Design the contact that joins the end of a row of AA cells to a soldered lead in a toy. Two are used in each toy, 200,000 a year: one touches a plus pip, the other carries a soldered conical spring of 0.6 mm wire, 9 mm across at its base. Datum: the bay's floor at its end wall, with height measured toward the door.

- Cell axis: 7.4 mm above the floor.
- Slot along the end wall: 0.9 mm deep and 14.6 mm wide, its middle 0.2 mm nearer the bay's side wall than the cell axis, closed in front by shoulders 1.05 mm thick, 6.2 mm apart at the plus end and 10.4 mm at the minus end.
- Pip: 5.5 mm across at most, at least 1 mm high.
- The curved door, with its tongues, leaves 15.4 mm of height at the slot's middle and 12.3 mm at its outer edge.
- Floor: 1.6 mm of ABS, with a slot 8.2 × 0.8 mm at the wall. It runs from 1.7 mm short of the wall slot's middle to 6.5 mm past it, toward the bay's side wall. The lead is soldered behind it.
- Up to 1.2 A and 7.6 N; knocks must not loosen it.

At 200,000 a year a die pays, and 0.4 mm mild steel strip, nickel plated, is cheap, solders well and carries 1.2 A. The spring does the flexing, so the strip needn't be spring steel.

The plate is 14.4 mm wide and 12 mm high. Its upper corners are cut by 2 mm to keep clear of the curved door.

A dimple stands 0.85 mm out on the cell's axis. Its tip stays 0.7 mm behind the shoulders' front, where a pip at least 1 mm high still reaches it. On the other copy the same dimple stands inside the spring, so one die serves both. It doesn't centre the spring: the dimple is 5.3 mm across at its foot and the spring 7.8 mm inside, which leaves 1.25 mm all round. The shoulders there leave the spring only 0.7 mm a side, and the plate's own play takes 0.1 mm of that, so a soldering jig must hold the spring within 0.5 mm of the dimple's axis.

Two strips 3 mm wide pass the floor. One is bent over behind it and locks the plate down. The other stays upright as a lug 7.6 mm long with a 1.2 mm eye, so the soldering heat stays clear of the ABS.

The part in build123d (millimetres):

```python
"""Cell terminal."""

from math import pi, radians, tan
from build123d import *

DRAFT = 0.7
CELL_PITCH = 15.3
CELL_Z = -28.4
BAY_HALF_W = 22.8
BAY_FLOOR = -21
BAY_T = 1.6
STRIP_T, PLATE_H, DIMPLE_D, DIMPLE_H = 0.4, 12, 3.6, 0.85  # contacts
TANG_W, TANG_R, TANG_END, LUG_X, LUG_L, LUG_EYE = 3, 0.4, 1.8, 4.8, 7.6, 1.2
DIVIDER_T = 1.1
TERMINAL_W = BAY_HALF_W - CELL_PITCH / 2 - DIVIDER_T / 2
TERMINAL_Y = BAY_HALF_W - TERMINAL_W / 2


def post(d, start, end, draft=DRAFT):
    """A round post or hole on the z axis, d across at start and widening by the draft toward end."""
    far = d + 2 * abs(end - start) * tan(radians(draft))
    base = Plane((0, 0, start), z_dir=(0, 0, end - start), x_dir=(1, 0, 0))
    return Solid.make_cone(d / 2, far / 2, abs(end - start), base) if draft else Solid.make_cylinder(d / 2, abs(end - start), base)


def contact_plate(width):
    """The flat part of a contact: x across, y up from the bay's floor."""
    half = width / 2 - 0.1
    return [(half, 0), (half, PLATE_H - 2), (half - 2, PLATE_H), (2 - half, PLATE_H), (-half, PLATE_H - 2), (-half, 0)]


def dimples(middle, ys):
    """Where the cells at ys meet the contact whose middle lies at that y."""
    return [(y - middle, BAY_FLOOR - CELL_Z) for y in ys]


TERMINAL = dict(width=TERMINAL_W, spots=dimples(TERMINAL_Y, [CELL_PITCH]), tang_x=0, lug_x=LUG_X)


def contact(width, spots, tang_x, lug_x, bent):
    """A stamped contact; z points at the cells. A dimple meets a plus pip or stands inside a spring. The tang passes the bay's floor and is bent over behind it;
    the lug stands upright there, so that its lead is soldered clear of the plastic."""
    mid = TANG_R + STRIP_T / 2
    with BuildPart() as strip:
        with BuildSketch():
            Polygon(*contact_plate(width), align=None)
            if lug_x:
                with Locations((lug_x, 0)):
                    Rectangle(TANG_W, LUG_L, align=(Align.CENTER, Align.MAX))
                with Locations((lug_x, TANG_W / 2 - LUG_L)):
                    Circle(LUG_EYE / 2, mode=Mode.SUBTRACT)
        extrude(amount=STRIP_T)
        with Locations(*spots):
            add(post(DIMPLE_D, STRIP_T + DIMPLE_H, STRIP_T, 45))
            add(post(DIMPLE_D, DIMPLE_H, 0, 45), mode=Mode.SUBTRACT)
        with BuildSketch(Plane.YZ.offset(tang_x)):
            with BuildLine():
                neck = Line((0, STRIP_T / 2), (TANG_R - BAY_T, STRIP_T / 2))
                turn = JernArc(neck @ 1, neck % 1, mid, -90) if bent else PolarLine(neck @ 1, mid * pi / 2, 180)
                PolarLine(turn @ 1, TANG_END, direction=turn % 1)
            trace(line_width=STRIP_T)
        extrude(amount=TANG_W / 2, both=True)
    return strip.part


bent = True

result = contact(**TERMINAL, bent=bent)
```
